In a four-stage gearbox for a toy car's wheel, this piece takes the drive from one stage and hands it to the next.

- It spins freely on a fixed steel pin of 2 mm. A boss lies below it (height 0) and another gear 4.95 mm above; it must not jam between them.
- Input: a nylon pinion with 10 teeth, usable from height 0 to 2.4 mm.
- Output: a nylon wheel with 28 teeth, from 2.55 to 4.55 mm.
- Both turn on one axis, 9.5 mm from the pin. Module 0.5, 20° pressure angle; the pinion's profile is shifted +0.3 and the wheel's -0.3.
- Each step reduces speed 2.8 times.
- Up to 1,470 rpm; 25 mN m with the motor stalled.
- Greased once, for life. 40,000 a year.

A ratio of 2.8 against a 10-tooth pinion asks for 28 teeth, and the next step asks for 10, so the part is a wheel and a pinion on one bore. Moulded as one piece, they can't slip on each other.

Both mating gears are nylon. I choose acetal, since unlike plastics wear less on each other than a plastic on itself.

The wheel is 2 mm wide and its profile is shifted -0.3. The pinion is shifted +0.3, which thickens its roots and lessens the undercut of so few teeth. The opposite shifts cancel, so the centres stay at 0.5 x 38 / 2 = 9.5 mm. At stall a pinion tooth carries 25 / 2.5 = 10 N.

The pinion runs the full height, 4.65 mm, which leaves 0.3 mm of end play. The bore is 2.1 mm on the 2 mm pin, with a small lead-in for assembly.

The model, in build123d:

```python
"""Second gear."""

import math
from build123d import *

MODULE, PINION_Z, WHEEL_Z, SHIFT, BACKLASH = 0.5, 10, 28, 0.3, 0.04
LAYER = 2.4
FACE = 2
END_PLAY = 0.15
GEAR_BORE = 2.1
LEAD_IN = 0.3
LOW = (Align.CENTER, Align.CENTER, Align.MIN)


def polar(radius, degrees):
    return radius * math.cos(math.radians(degrees)), radius * math.sin(math.radians(degrees))


def gear_outline(teeth, shift, turn=0.0, tip=None):
    """Full-depth involute teeth of 20 degrees with round roots; one points along +x, unless turned by so many pitches."""
    pitch_r, alpha = MODULE * teeth / 2, math.radians(20)
    base, root, tip = pitch_r * math.cos(alpha), pitch_r + MODULE * (shift - 1.3), tip or pitch_r + MODULE * (shift + 1)
    thick = MODULE * (math.pi / 2 + 2 * shift * math.tan(alpha)) - BACKLASH
    involute = lambda a: math.tan(a) - a
    half = lambda r: math.degrees(thick / 2 / pitch_r + involute(alpha) - involute(math.acos(min(base / r, 1))))
    radii, step = (base, (base + tip) / 2, tip), 360 / teeth
    with BuildSketch() as outline:
        with BuildLine():
            for k in range(teeth):
                middle = (k + turn) * step
                rising, falling = ([polar(r, middle + side * half(r)) for r in radii] for side in (-1, 1))
                ThreePointArc(rising)
                Line(rising[-1], falling[-1])
                ThreePointArc(falling[::-1])
                ThreePointArc(falling[0], polar(root, middle + step / 2), polar(base, middle + step - half(base)))
        make_face()
    return outline.sketch


def bore(d, depth):
    """A bore from z = 0 upward, with its lead-in."""
    with BuildPart() as hole:
        Cylinder(d / 2, depth, align=LOW)
        Cone(d / 2 + LEAD_IN, d / 2, LEAD_IN, align=LOW)
    return hole.part


height = 2 * LAYER - END_PLAY

with BuildPart() as gear:
    extrude(gear_outline(WHEEL_Z, -SHIFT, 0.5), FACE)
    extrude(gear_outline(PINION_Z, SHIFT), height)
    add(bore(GEAR_BORE, height), mode=Mode.SUBTRACT)

result = gear.part
```
